Inside a turning camera head, one plate holds the pan motor so that its pinion meshes with a fixed gear. Datum: the head cone's front face, on the pan axis.

- **Cone:** 62 bore behind the datum; four M2.5 threads on a 68 circle.
- **Motor:** 16 across, standing ahead of the plate, with a 5.95 boss and two M2 threads 11 apart. Its shaft must lie 22.8 below the axis, within 0.05.
- **Locknut:** fixed, 30 across, reaching to 1 behind the datum.
- **Slip ring:** its rotor, 6 across with flats 4.5 apart, reaches 2 ahead of the datum and must turn with the head, but not be clamped.
- **Circuit board:** three M2 screws, at 19 to each side and 21 below, and 25 above.

Peak tooth force is 63 N. The room is dry. 200 per year.

The gear centres depend on two features, the fit in the cone and the motor's seat, so both are cut in one set-up. The plate is milled from 6061-T6.

A spigot of 62 h6 (61.981 to 62), 3 deep, centres it in the 62 bore. The motor's boss sits in a hole reamed to 5.96 H7 (5.96 to 5.972), 22.8 off the axis, where flange and spigot together are 5 thick. The hole is held within 0.01 of its place from the spigot's centre.

Looser fits would miss the 0.05 allowed for the shaft's place: a spigot of 61.92 can shift by 0.04 in the bore and the boss by 0.025 in a hole of 6, 0.065 together. The cone's designer is asked to hold the bore to H6 (62 to 62.019) and its centre within 0.01 of the pan axis. At the worst limits the shaft is then off by 0.019 in the bore, 0.011 in the hole, 0.01 by the hole's place and 0.01 by the bore's, 0.05 together, which is all that is allowed.

A recess of 33 clears the locknut by 1.5 all round, as the plate turns and the nut doesn't. It leaves a 2 mm web in the middle. A slot through that web, 4.9 wide, takes the slip ring's rotor along by its flats with 0.4 of play, so small errors of alignment don't load the ring.

The flange is 74 across and 2 thick. The board's three threads are in the plate as well.

The model, in CadQuery:

```python
"""Motor plate. Its spigot in the cone and the reamed seat of the motor's boss set the pan gears' centres."""

import cadquery as cq

SIDES = (-1, 1)
CLEARANCE = {2: 2.4, 2.5: 2.9, 3: 3.4, 4: 4.5, 5: 5.5}
PAN_GEAR = (0.8, 40)  # module, teeth
HEAD_PINION = (0.8, 17)
PAN_MOTOR_Y = -PAN_GEAR[0] * (PAN_GEAR[1] + HEAD_PINION[1]) / 2
HEAD_MOTOR_HOLES = 11
HEAD_MOTOR_BOSS = 5.96  # reamed H7 for the motor's 5.95 boss, within 0.01 of its place from the spigot's centre
PLATE = (74, 2)
PLATE_SPIGOT = (62, 3)  # h6, in the cone's bore of 62 H6
PLATE_RECESS = 33
PLATE_CIRCLE = 68
HEAD_BOARD_SCREWS = [(-19, -21), (19, -21), (0, 25)]
SLIP_ROTOR = (6, 4.5, 3)
SLOT_PLAY = 0.4

spigot = (
    cq.Workplane("XY")
    .circle(PLATE_SPIGOT[0] / 2)
    .circle(PLATE_RECESS / 2)
    .extrude(-PLATE_SPIGOT[1])
)

result = (
    cq.Workplane("XY")
    .circle(PLATE[0] / 2)
    .extrude(PLATE[1])
    .union(spigot)
    .faces(">Z")
    .workplane(origin=(0, 0, 0))
    .slot2D(SLIP_ROTOR[0] + 3, SLIP_ROTOR[1] + SLOT_PLAY)
    .cutBlind(-PLATE[1])
    .pushPoints([(0, PAN_MOTOR_Y)])
    .hole(HEAD_MOTOR_BOSS)
    .pushPoints([(s * HEAD_MOTOR_HOLES / 2, PAN_MOTOR_Y) for s in SIDES])
    .hole(CLEARANCE[2])
    .polarArray(PLATE_CIRCLE / 2, 45, 360, 4)
    .hole(CLEARANCE[2.5])
    .pushPoints(HEAD_BOARD_SCREWS)
    .hole(2)
)
```
